The brush housing of a floor robot floats on two plastic trunnions of 5 mm, which lie in open saddles of the chassis. Each saddle needs something that keeps its trunnion in.

- The trunnion rocks through 8.5° all day. Its top is 0.2 below the saddle's top face.
- The saddle is 4 mm wide along the trunnion, and its slot is 5.4 wide at the top.
- A post with a 2.3 mm hole stands 8.5 mm behind the trunnion's axis, level with the saddle's top. The saddle ends 5.2 mm ahead of the axis.
- A threshold can push the trunnion up with about 15 N.
- It is fitted from above with a screwdriver and may come off for repair.

Two per robot make 800,000 a year.

A flat tongue is enough here. It is held by one screw at the post and reaches over the slot to the saddle's far side. I mould it in acetal, which slides well on the trunnion and needs no grease.

It is 2.5 mm thick and tapers from 7.6 wide at the screw to 5.2 at the tip, 14.6 mm from the screw's axis. So it covers the whole slot and the front of the saddle, and leaves the trunnion its 0.2 of air.

Pushed up with 15 N, it bends at the edge of the screw's head, 5.7 mm from the trunnion: 15 x 5.7 / 7.3 = 12 MPa. Acetal bears several times that, so a rib isn't needed.

The hole is 3.2 for a 2.9 screw. Both faces are flat and the outline is symmetrical, so it can't be fitted the wrong way up, and it serves both saddles.

CAD program (build123d, mm):

```python
"""Trunnion cap. The origin is on the screw's axis, level with the saddle's top; +y is ahead, and the trunnion's axis passes below y = 8.5."""

import math
from build123d import *

WALL = 2.5
DRAFT, SHORT_DRAFT, SHORT_WALL = 0.6, 1, 30  # walls under 30 high take the larger draft
CLEAR = 3.2


def polar(r, angle, about=(0, 0)):
    return (about[0] + r * math.cos(math.radians(angle)), about[1] + r * math.sin(math.radians(angle)))


def bearing(a, b):
    return math.degrees(math.atan2(b[1] - a[1], b[0] - a[0]))


def disc(d, *places):
    with BuildSketch() as s, Locations(*(places or [(0, 0)])):
        Circle(d / 2)
    return s.sketch


def wrap(circles, grow=0):
    """The outline of a band stretched round circles (x, y, r)."""
    circles = [(x, y, r + grow) for x, y, r in circles]
    here, angle, arcs = max(circles, key=lambda c: c[0] + c[2]), 0, []
    while angle < 360:
        ahead = [((bearing(here, c) - math.degrees(math.acos((here[2] - c[2]) / span)) - angle) % 360, -span, c) for c in circles if (span := math.dist(here[:2], c[:2])) > abs(here[2] - c[2])]
        step, _, following = min((round(a, 9) % 360, far, c) for a, far, c in ahead)
        arcs.append([here, angle, angle + step])
        here, angle = following, angle + step
    if arcs[-1][0] == arcs[0][0]:
        arcs[0][1] = arcs.pop()[1] - 360
    with BuildSketch() as s:
        with BuildLine():
            for (c, a0, a1), (following, _, _) in zip(arcs, arcs[1:] + arcs[:1]):
                if a1 - a0 > 1e-6:
                    ThreePointArc(*[polar(c[2], a, c) for a in (a0, (a0 + a1) / 2, a1)])
                Line(polar(c[2], a1, c), polar(following[2], a1, following))
        make_face()
    return s.sketch


def usual_draft(height):
    return SHORT_DRAFT if abs(height) < SHORT_WALL else DRAFT


def prisms(sketch, z0, z1, draft=None, on=Plane.XY):
    """The sketch at z0, drawn toward z1 and narrowing by the draft."""
    solids, draft = [], usual_draft(z1 - z0) if draft is None else draft
    for face in sketch.faces():
        solid = Solid.extrude(face, (0, 0, z1 - z0))
        if draft:
            walls = [f for f in solid.faces() if abs(f.normal_at().Z) < 0.01]
            solid = solid.draft(walls, Plane.XY if z1 > z0 else -Plane.XY, draft)
        solids.append(solid.moved(on.offset(z0).location))
    return solids


def pad(sketch, z0, z1, draft=None, on=Plane.XY, mode=Mode.ADD):
    add(prisms(sketch, z0, z1, draft, on), mode=mode)


def plate(sketch, z0, z1, on=Plane.XY):
    pad(sketch, z0, z1, 0, on)


with BuildPart() as cap:
    plate(wrap([(0, 0, 3.8), (0, 12, 2.6)]) - disc(CLEAR), 0, WALL)

result = cap.part
```
